Four small joints in a toy car are to share one joining piece, at 200,000 a year. One holds a 12 × 17.5 mm switch base on a 10 mm wide wooden bar with edges rounded to 0.8 mm. One holds a motor can, 24.4 mm across and 12.3 mm long, lengthwise against the same bar's side, where a strap also pulls it in by 0.2 mm. Two sit between a 28 mm wooden disc and a flat solar panel, on opposite sides of a 4.8 mm hole in the disc's centre. The panel is pressed with 20 N and the switch with 5 N. Children assemble the joints without wet glue, and the car may reach 60 °C on a windowsill.

One size has to fit three places. The bar's flat face is 10 − 2 × 0.8 = 8.4 mm wide, so the pad is 8 mm wide. The motor can is 12.3 mm long, so the pad is 12 mm long. Two such pads also fit on the 28 mm disc, one each side of the hole.

I choose double-sided foam tape, 0.5 mm thick. It sticks at once, and the foam takes up small errors in sawn wood. Under the motor it does more: pulled in by 0.2 mm, the round can beds into a strip about 4.4 mm wide where a hard surface would give only a line.

At the panel, 20 N over two pads is about 0.1 MPa. Holding at 60 °C has to be tested.

The pads are die-cut from a roll, with 0.5 mm corner radii.

CAD program (FreeCAD, mm):

```python
"""Short tape pad."""

import FreeCAD as App
import Part
from FreeCAD import Vector

TAPE_T, TAPE_R = 0.5, 0.5
SHORT_PAD = (8, 12)


def tape(width, length):
    pad = Part.makeBox(width, length, TAPE_T, Vector(-width / 2, -length / 2, 0))
    corners = [
        e for e in pad.Edges
        if e.BoundBox.ZLength > TAPE_T / 2
    ]
    return pad.makeFillet(TAPE_R, corners)


result = tape(*SHORT_PAD)
Part.show(result)
```
